Could you do the small gear on a tracked rover's motor shaft? It drives a hardened steel gear of 62 teeth, module 1.25, 20° pressure angle, 10 mm wide, at a centre distance of 50.625 mm.

The shaft end is 10 mm in diameter and 11 mm long, beyond a 12 mm shoulder, with a 3 x 3 x 10 key standing 1.2 mm proud. Retaining compound keeps the gear from sliding along it. The big gear's near face is level with that shoulder, and the housing wall is 12 mm beyond it. The motor is pulled out through a 28 mm bore with this gear still on its shaft.

Peak torque is 4.6 N m, in both directions, with frequent reversals. It runs in grease at up to 440 rpm. Quantity is 60 a year.

The centre distance leaves 2 × 50.625 / 1.25 - 62 = 19 teeth. That is enough to avoid undercut at 20°. The tip diameter is 26.25 mm, so it passes the 28 mm bore with 0.9 mm a side.

At peak, the teeth carry 4.6 / 0.0119 = 387 N. Bending is only about 387 / (10 × 1.25 × 0.31) = 100 MPa, but contact stress reaches roughly 475 × √(387 / (10 × 23.75) × 81 / 62) = 690 MPa, and each of these teeth works three times as often as the big gear's. Soft steel would pit, so I choose 16MnCr5, hobbed, case-hardened and ground.

The face is 11 mm wide, the full length of the shaft end. It overlaps the 10 mm gear and still stays 1 mm off the housing wall. Each tooth is 0.06 mm thin for backlash.

The keyway is 1.4 mm deep and lies under a tooth. Even to the root circle, 3.9 mm of steel remains above it. Its corners are rounded, because sharp ones can crack in hardening, but only to 0.3 mm, to leave room for the key. The key's sides run straight to between 0.95 and 1.04 mm above the shaft, as its edges are broken by only 0.16 to 0.25 mm. A 0.5 mm radius would start at 0.9 mm, and the key would foul the corners by up to 0.02 mm a side. The 0.3 mm radius starts at 1.1 mm, clear of the key.

CAD program (CadQuery, mm):

```python
"""Pinion."""

import math
import cadquery as cq

LEAD_IN = 0.4
MODULE = 1.25
PINION_TEETH = 19
BACKLASH = 0.06
PINION_W = 11
MOTOR_KEY = 3
MOTOR_KEY_HUB = 1.4
KEYWAY_R = 0.3  # starts above the straight part of the key's sides
MOTOR_SHAFT = 10


def gear_face(teeth):
    """Involute teeth of 20 degrees, one of them on +x."""
    pitch = MODULE * teeth / 2
    base, root, tip = pitch * math.cos(math.radians(20)), pitch - 1.25 * MODULE, pitch + MODULE
    involute = lambda r: math.tan(a := math.acos(min(base / r, 1))) - a
    half = lambda r: (math.pi * MODULE / 2 - BACKLASH) / (2 * pitch) + involute(pitch) - involute(r)
    at = lambda r, a: (r * math.cos(a), r * math.sin(a))
    start, step = max(base, root), 2 * math.pi / teeth
    radii = [start + (tip - start) * k / 4 for k in range(5)]
    face = cq.Workplane("XY").moveTo(*at(root, -half(start)))
    for a in (k * step for k in range(teeth)):
        if root < start:
            face = face.lineTo(*at(start, a - half(start)))
        face = face.spline([at(r, a - half(r)) for r in radii[1:]], includeCurrent=True)
        face = face.threePointArc(at(tip, a), at(tip, a + half(tip)))
        face = face.spline([at(r, a + half(r)) for r in radii[-2::-1]], includeCurrent=True)
        if root < start:
            face = face.lineTo(*at(root, a + half(start)))
        face = face.threePointArc(at(root, a + step / 2), at(root, a + step - half(start)))
    return face.close()


def keyway(bore, width, depth, length, corner):
    """The cutter of a hub's keyway on +x."""
    return (
        cq.Workplane("XY")
        .box(bore / 2 + depth, width, length, centered=(False, True, False))
        .edges("|Z")
        .fillet(corner)
    )


teeth = PINION_TEETH
width = PINION_W
bore = MOTOR_SHAFT
key = MOTOR_KEY
key_depth = MOTOR_KEY_HUB

wheel = (
    gear_face(teeth)
    .extrude(width)
    .faces(">Z")
    .workplane(origin=(0, 0, 0))
    .hole(bore)
    .edges(cq.selectors.RadiusNthSelector(0))
    .chamfer(LEAD_IN)
    .cut(keyway(bore, key, key_depth, width, KEYWAY_R))
)

result = wheel
```
